- Holds two in-line plugs and two vacuum tube unions side by side on the floor of a robot's link, so that pull and vibration can't open them.
- All lie along x; y runs across. The plugs stand on edge: 9 thick plus a 1 mm latch, 19.6 and 22.6 high.
- The unions are 4 mm round and lie on the floor. Each has a waist 3.4 in diameter and 8.2 long between its end collars.
- The floor can be tapped M3 where needed.
- Room: 23.5 mm to one side of the middle, where a cable opening begins, 24.5 to the other, where the wall stands; 28.5 mm up to the lid, screw heads included.
- It must come off for service. 200 a year.

One bridge over all four lines needs only two screws. Its underside is stepped: bays 11 wide and 19.6 and 22.6 high for the plugs, and two bays 5 wide and 3.7 high that reach down to the waists of the unions.

The bridge is 8 mm thick along the lines, so it drops between the unions' collars, 8.2 apart, and locks them endways. Its legs end 0.2 mm above the floor; drawing down the screws closes that gap and squeezes every line lightly.

With a 7 mm leg at each end it is 46 long and fits the 48 available. At 25 high, plus a 3 mm screw head, it stays 0.5 under the lid, and 2.4 mm remain over the tallest plug.

Acetal gives a little and doesn't mark the plugs. It mills cleanly from bar in two set-ups, and 200 a year would not repay a mould.

CAD program (OpenSCAD, mm):

```openscad
// Wrist plug clamp.

$fn = 96;
eps = 0.01;

CLEARANCE_3 = 3.4;  // ISO 273, medium

MICRO_FIT = [3, 2, 6.6];  // pitch, rows, and the length beyond the outer poles
UPPER_WRIST_POLES = 12;
LOWER_WRIST_POLES = 14;

TUBE_D = 2;  // polyurethane vacuum tube 2 x 1.2
UNION_D = 2 * TUBE_D;
UNION_WAIST_D = 3.4;  // its clamp lies between the two end collars

// thickness, a leg's width, and the gap under the legs that the screws close
thick = 8;
leg = 7;
gap = 0.2;
top = 25;

function plug_length(poles) = MICRO_FIT[0] * (poles / MICRO_FIT[1] - 1) + MICRO_FIT[2];

// Of the union's waist, or of the plug that stands on edge in it.
vacuum_height = (UNION_D + UNION_WAIST_D) / 2;
function plug_height(poles) = plug_length(poles) - 2;

// width and height of each bay, from +y to -y
BAYS = [
    [11, plug_height(UPPER_WRIST_POLES)],  // upper wrist
    [11, plug_height(LOWER_WRIST_POLES)],  // lower wrist
    [5, vacuum_height],                    // upper vacuum
    [5, vacuum_height],                    // lower vacuum
];

// total width of the first n bays
function width_of(n) = n == 0 ? 0 : BAYS[n - 1][0] + width_of(n - 1);

bays_width = width_of(len(BAYS));
hole_y = (bays_width + leg) / 2;

function bay_y(k) = (bays_width - BAYS[k][0]) / 2 - width_of(k);

module bay(k) {
    wide = BAYS[k][0];
    translate([-thick / 2 - eps, bay_y(k) - wide / 2, 0])
        cube([thick + 2 * eps, wide, BAYS[k][1]]);
}

difference() {
    translate([-thick / 2, -bays_width / 2 - leg, gap])
        cube([thick, bays_width + 2 * leg, top - gap]);

    for (k = [0 : len(BAYS) - 1])
        bay(k);

    for (side = [-1, 1])
        translate([0, side * hole_y, 0])
            cylinder(d = CLEARANCE_3, h = top + eps);
}
```
